Each end of a cam shaft needs its bearing bore closed and the bearing's outer ring held against up to 700 N of end thrust. The housing has a 58 mm round recess for this part, with three M5 threads on a 46 mm circle in its floor. From that floor, the 35 mm bore holds a 25 x 35 mm shim with its outer side 2.5 mm deep, and the turning shaft ends 3 mm deep. Grease is inside, chips and coolant are outside, and 600 are used a year.

The part has to press on a ring yet stay off the shaft's end. So it is a plain disc with a hollow spigot, turned from free-cutting steel and blackened.

The spigot is 2.5 mm long and meets the shim, which passes the thrust. It is 34.96 mm across, a close fit that centres the cap in the bore. Inside it is open to 30 mm, so the shaft's end keeps its 3 mm of air.

The flange is 56 mm across and 4 mm thick and drops into the 58 mm recess. That just keeps the screws within its outline: a 9.5 mm button head on the 46 mm circle reaches 55.5 mm. Three 5.5 mm holes take them, each screw carrying about 700 / 3 = 233 N. The middle is left solid, which keeps grease in and chips out.

The model, in build123d:

```python
"""Bearing cap."""

from math import cos, radians, sin
from build123d import *

CAP_SPIGOT = 2.5
CAP_T = 4
CAP_D = 56


def ring_of(radius, count, start=0, centre=(0, 0)):
    return [(centre[0] + radius * cos(a := radians(start + 360 * k / count)), centre[1] + radius * sin(a)) for k in range(count)]


CAP_HOLES = ring_of(23, 3)
BELOW = (Align.CENTER, Align.CENTER, Align.MAX)
BEARING_CAP = [(0, 0), (15, 0), (15, -CAP_SPIGOT), (17.48, -CAP_SPIGOT, 0.5), (17.48, 0), (CAP_D / 2, 0), (CAP_D / 2, CAP_T, 0.5), (0, CAP_T)]


def chamfered(outline):
    """The corners of a turned outline, with its chamfers cut."""
    corners = []
    for before, (r, z, *size), after in zip([outline[-1], *outline], outline, [*outline[1:], outline[0]]):
        corners += [tuple(Vector(r, z) + (Vector(*n[:2]) - Vector(r, z)).normalized() * size[0])[:2] for n in (before, after)] if size else [(r, z)]
    return corners


def turned(outline):
    with BuildPart() as body:
        with BuildSketch(Plane.XZ):
            Polygon(*chamfered(outline))
        revolve(axis=Axis.Z)
    return body.part


def drill(place, spots, d, depth):
    """Holes in the piece being built, down the z of place."""
    with Locations(*[place * Pos(*spot) for spot in spots]):
        Cylinder(d / 2, depth, align=BELOW, mode=Mode.SUBTRACT)


with BuildPart() as cap:
    add(turned(BEARING_CAP))
    drill(Pos(0, 0, CAP_T), CAP_HOLES, 5.5, CAP_T)

result = cap.part
```
